Over the flooded middle of a 324 mm underwater hull, crews need a cover that comes off for access to trim weights and plugs. It must lie flush with the round skin.

Take the opening's centre as datum, on top of the hull, with heights from the hull axis. The opening is 170.8 mm long and 104.8 mm wide, corners R15.4. Two pillars with M6 threads end at height 150: one 60 mm forward and 40 mm to starboard, the other 60 mm aft and 40 mm to port.

The cover also carries a right-angle cable connector on the centre line, 53 mm forward. Its 22 mm body seats at height 160; its M16 stem goes down 22 mm and takes a nut 8 mm thick.

Water stands on both sides, so there is no pressure to hold, only up to 135 N of suction at 7.5 kn. Salt water, 600 m, twelve a year.

With no pressure to hold, this is a shaped lid that needs no seal. At twelve a year a mould wouldn't pay, so it is printed in PA12, which salt water doesn't corrode, and painted.

The outline is 170 × 104 mm, 0.4 mm clear of the opening all round. The top follows the hull's 162 mm radius. The underside is flat at height 150 and rests straight on the pillars. That makes the lid 12 mm thick along the middle and 3.4 mm at its long edges.

The skin slopes over the pillars, so each screw gets a round recess down to height 155 and a countersink in its floor. The M6 heads then lie below the skin.

The connector needs a flat: a 24 mm spot face at height 160 with a 16.6 mm hole. Ten millimetres of lid are clamped there, which leaves 12 mm of stem for the nut.

The model, in FreeCAD:

```python
"""Aft hatch. x counts aft from the hull's nose tip, and the opening's centre is at x = 2878; y points to starboard, z is the height from the hull axis."""

import FreeCAD as App
import Part
from FreeCAD import Vector

HULL_D = 324
HULL_R = HULL_D / 2
GLAND_X, FITTING_SEAT_Z = 2825, 160
HATCH = (170, 104, 15)
HATCH_Z = 150
HATCH_SCREW_Z = 155
HATCH_X, PILLARS = 2878, ((-60, 40), (60, -40))  # the pillars from a hatch's middle
SCREW_M, SCREW_D = 6, 6.6
SUNK = 0.3  # how far a countersunk head lies under its face
HATCH_FITTINGS = ((GLAND_X, 16, 24),)  # station, thread, spot face


def screw_bit():
    """The countersunk screw hole with the room above its head, z = 0 at the head's face."""
    r = SCREW_D / 2
    sink_r = (2.24 * SCREW_M + 2 * SUNK) / 2
    bottom = HATCH_Z - HATCH_SCREW_Z - 0.5
    points = [
        Vector(0, 0, bottom),
        Vector(r, 0, bottom),
        Vector(r, 0, r - sink_r),
        Vector(sink_r + 1, 0, 1),
        Vector(sink_r, 0, 1),
        Vector(sink_r, 0, 10),
        Vector(0, 0, 10),
    ]
    profile = Part.Face(Part.makePolygon(points + points[:1]))
    return profile.revolve(Vector(0, 0, 0), Vector(0, 0, 1), 360)


def hatch():
    """Stands on two pillars. Under it lie a stack of trim weights, a vacuum port and the plugs of a bulkhead."""
    length, width, corner_r = HATCH
    # 1 mm proud of the hull, which then trims the top
    block = Part.makeBox(length, width, HULL_R - HATCH_Z + 1, Vector(HATCH_X - length / 2, -width / 2, HATCH_Z))
    block = block.makeFillet(corner_r, [e for e in block.Edges if e.BoundBox.ZLength > 1])

    hull = Part.makeCylinder(HULL_R, 2 * length)
    hull.Placement = App.Placement(Vector(HATCH_X - length, 0, 0), App.Rotation(Vector(0, 1, 0), 90))
    cover = block.common(hull)

    tools = []
    for x, thread_d, seat_d in HATCH_FITTINGS:
        tools.append(Part.makeCylinder(seat_d / 2, 5, Vector(x, 0, FITTING_SEAT_Z)))
        tools.append(Part.makeCylinder(thread_d / 2 + 0.3, FITTING_SEAT_Z - HATCH_Z + 2, Vector(x, 0, HATCH_Z - 1)))
    for x, y in PILLARS:
        tools.append(screw_bit().translated(Vector(HATCH_X + x, y, HATCH_SCREW_Z)))
    for tool in tools:
        cover = cover.cut(tool)
    return cover


result = hatch()
Part.show(result)
```
